- Catches a drone's folding arm or leg by hand push, stops it and holds it until pulled out.
- Tube: 16 mm, aluminium, arriving sideways on the mid-plane between two sheets 22 mm apart.
- Sheets: each has two 2.7 mm holes for M2.5 screws, 16.5 and 23 mm behind the seated tube's axis.
- Release: about 40 N at the tube. No rattle when seated.
- Flight load: about 70 N on the tube toward one sheet, estimated.
- Room: 13 mm along the tube, 27 mm behind its axis.
- The same part must serve above or below, left or right.
- Many snaps over its life; 0 to 40 °C, damp.
- 20,000 a year.

Two spring jaws and a fixed stop, moulded in one piece of PA6-GF30, need no separate spring.

The throat is 14 mm, so each jaw opens 1 mm for the tube. The jaws are about 3 mm thick at the root and taper, which spreads the bending; I estimate 1.1 % strain. Their outer sides fall 1.9 mm away from the sheets at the tips to leave room for this. Rounded barbs hook past the tube and press it on to the stop with 0.14 mm of preload, so it does not rattle. Relief gaps with 2.4 mm corner radii part the jaws from the stop.

The body fills the 22 mm between the sheets. Each seating face has two 3.5 mm holes, 5 mm deep, for heat-set threaded inserts, since screws would strip plain nylon. A window cores out the middle.

The clip is 12 mm wide and symmetrical. The mould parts at mid-width, with slides for the seating faces. Release force and the 70 N need a test, also on damp parts.

The model, in CadQuery:

```python
"""Snap clip. The tube's axis is z; the clip opens toward +x. Its two barbs press the tube against the stop between the jaws. It fits either way up."""

import math
import cadquery as cq

THREAD = 2.5
INSERT_PILOT = THREAD + 1
INSERT_HOLE = 5
EDGE = 0.3  # rounding and lead-in of the jaw tips
DRAFT = 1
TUBE_D = 16
GAP = 22  # between the sheets
CLIP_WIDTH, CLIP_BACK, CLIP_THROAT, CLIP_REACH = 12, 26.5, 14, 6.5
CLIP_SCREWS = (16.5, 23)
JAW_ROOT = 13
JAW_T = 3.3
JAW_PRELOAD = 0.14
JAW_DROP = 1.9  # room to the sheet at the tip
RELIEF_R, BARB_R, BARB_ANGLE, STOP_ANGLE, SEAT_ANGLE = 2.4, 0.5, 30, 15, 14
CLIP_WINDOW, CLIP_WALL = (9.6, 10), 1.6  # cores the body out


def polar(radius, angle):
    return cq.Vector(radius * math.cos(math.radians(angle)), radius * math.sin(math.radians(angle)))


def rounded_polyline(wp, points, radius):
    """Draws lines through the points, with every corner between them rounded."""
    points = [cq.Vector(p) for p in points]
    for before, corner, after in zip(points, points[1:], points[2:]):
        u, v = (before - corner).normalized(), (after - corner).normalized()
        half = u.getAngle(v) / 2
        start, end = (corner + d * (radius / math.tan(half)) for d in (u, v))
        middle = corner + (u + v).normalized() * (radius / math.sin(half) - radius)
        wp = wp.lineTo(start.x, start.y).threePointArc(middle, end)
    return wp.lineTo(points[-1].x, points[-1].y)


r, top, raw = TUBE_D / 2, GAP / 2, GAP / 2 + 0.1
stop, seat = polar(r, 180 - STOP_ANGLE), polar(r, 90 + SEAT_ANGLE)
rise, heel = CLIP_THROAT / 2 + BARB_R, (-JAW_ROOT - 2, raw)
barb = cq.Vector(math.sqrt((r + BARB_R) ** 2 - (rise + JAW_PRELOAD) ** 2), rise)
flank, lead = (barb + polar(BARB_R, k * BARB_ANGLE - 90) for k in (-1, 1))

profile = cq.Workplane("XY").moveTo(-r, 0).threePointArc(polar(r, 180 - STOP_ANGLE / 2), stop)
profile = rounded_polyline(profile, [stop, (-JAW_ROOT, stop.y), (-JAW_ROOT, top - JAW_T), seat], RELIEF_R)
profile = profile.threePointArc((0, r), flank).threePointArc(barb + polar(BARB_R, -90), lead)
profile = rounded_polyline(profile, [lead, (CLIP_REACH, r + EDGE), (CLIP_REACH, top - JAW_DROP), heel], EDGE)
profile = rounded_polyline(profile, [heel, (-CLIP_BACK, raw), (-CLIP_BACK, 0)], 1)

window = (
    cq.Workplane("XY", origin=(CLIP_WALL - CLIP_BACK + CLIP_WINDOW[0] / 2, 0, CLIP_WIDTH / 2))
    .sketch()
    .rect(*CLIP_WINDOW)
    .vertices()
    .fillet(1)
    .finalize()
    .extrude(-CLIP_WIDTH / 2, taper=DRAFT / 2)
)
inserts = (
    cq.Workplane("XZ", origin=(0, top, 0))
    .pushPoints([(-x, 0) for x in CLIP_SCREWS])
    .circle(INSERT_PILOT / 2)
    .extrude(INSERT_HOLE)
)
clip = (
    profile.mirrorX()
    .extrude(CLIP_WIDTH / 2, taper=DRAFT / 2)
    .cut(window)
    .mirror("XY", union=True)
    .intersect(cq.Workplane("XY").box(4 * CLIP_BACK, GAP, 2 * CLIP_WIDTH))
    .cut(inserts)
    .cut(inserts.mirror("XZ"))
)

result = clip
```
